Nine cables and an air hose climb through the middle of a robot's greased waist drive. This part keeps grease and turning parts away from them. The bundle fits a 40 mm circle.

Measure down from the top of the collar that holds the part. The collar is 16 high, with a 51 bore and a recess of 56.4 in its top 4 mm; a cable clamp sits flat on it. An O-ring of 50 bore lies at 16 to 20. From 20 to 56 the surrounding bore is 52. From 56 to 147 it is 56, and spins at up to 735 rpm. A fixed shaft seal, 50 x 72 x 8, sits at 156.5 to 164.5, and the plate round it ends at 176.

The part turns with the collar, ±160° at 120°/s, and goes in from above. Quantity: 150 a year.

A 42 bore clears the bundle, and the seal and O-ring want 50 outside. That leaves a 4 mm wall, turned from drawn C45 tube. The finished outside is the seal's running surface, at only 2.09 rad/s x 25 mm = 52 mm/s. Turning leaves a fine spiral that can carry grease past the lip, so where the seal runs, from 5 to 18 above the lower end, the outside is then plunge-ground to 50 h11 and Ra 0.2 to 0.8 µm.

The tube is 170 long, so it passes the seal by 5.5 and ends 6 short of the plate's underside. It clears the spinning bore by 3 all round.

At the top, 10 mm of the outside is 51.06, a press fit in the collar, with a 2 mm ramp below it to lead it in. A 56 lip, 4 thick, lies in the recess, flush under the clamp, and stops the tube from dropping through. Below the ramp the outside is 50 down to the lower end's chamfer, so the tube slides down freely. All ends but the lower one's outside are chamfered by 1.2, which spares the cables but is too short and steep to lead through the seal. The seal's lip faces up toward the grease, against the tube as it goes in. A 50 shaft should enter with an end of 46.5 or less, at 15 to 30° to its axis; a chamfer of 1.2 would leave 50 - 2 x 1.2 = 47.6, at 45°, and could fold the lip. So the outside of the lower end has a chamfer 5 long at 20°, down to 46.4, which stops 0.5 short of the seal. Its upper edge is rounded after the grinding, so that no burr cuts the lip. Beside the bore's chamfer, a rim of (46.4 - 44.4) / 2 = 1 mm is left.

The part in FreeCAD (millimetres):

```python
"""Cable tube. z = 0 is its lower end, 170 below the collar's top, and z points up."""

import FreeCAD as App
import Part
from FreeCAD import Vector

PRESS = 0.06
TUBE_D = 50
TUBE_BORE = 42
TUBE_L = 170
TUBE_LIP_D, TUBE_LIP_T = 56, 4
TUBE_LEAD_D, TUBE_LEAD_L = 46.4, 5  # the lower end's chamfer, at 20 degrees; from there up to 18, the outside is plunge-ground for the seal
TUBE_OUT, TUBE_IN = [(TUBE_D, 0, TUBE_L - 16), (TUBE_D + 1 + PRESS, TUBE_L - 16, TUBE_L - TUBE_LIP_T), (TUBE_LIP_D, TUBE_L - TUBE_LIP_T, TUBE_L)], [(TUBE_BORE, 0, TUBE_L)]


def contour(steps, side, edge):
    """Radius and z along steps of (diameter, from, to), with each outside corner broken and a ramp up to each slight step. side is 1 outside and -1 in a bore."""
    points = []
    for k, (d, z0, z1) in enumerate(steps):
        for z, way, other in ((z0, 1, k - 1), (z1, -1, k + 1)):
            rise = side * (d - steps[other][0]) / 2 if 0 <= other < len(steps) else 2 * edge
            c = min(edge, 0.6 * rise, (z1 - z0) / 3) if rise > 0 else 0
            ramp = c and 0 <= other < len(steps) and rise < 0.6
            points += [(d / 2, z + way * min(2, (z1 - z0) / 3))] if ramp else [(d / 2 - side * c, z), (d / 2, z + way * c)][::way] if c else [(d / 2, z)]
    return points


def revolved(points):
    """Solid of revolution about Z from a closed profile of (radius, z) points."""
    profile = [Vector(r, 0, z) for r, z in points]
    face = Part.Face(Part.makePolygon(profile + profile[:1]))
    return face.revolve(Vector(0, 0, 0), Vector(0, 0, 1), 360)


outer = TUBE_OUT
inner = TUBE_IN
edge = 1.2

piece = revolved(contour(outer, 1, edge) + contour(inner, -1, edge)[::-1])

# leads the tube through the seal, whose lip faces it; the cutter runs on beyond the outside
cutter = revolved([(TUBE_LEAD_D / 2, 0), (TUBE_D - TUBE_LEAD_D / 2, 0), (TUBE_D - TUBE_LEAD_D / 2, 2 * TUBE_LEAD_L)])

result = piece.cut(cutter)
Part.show(result)
```
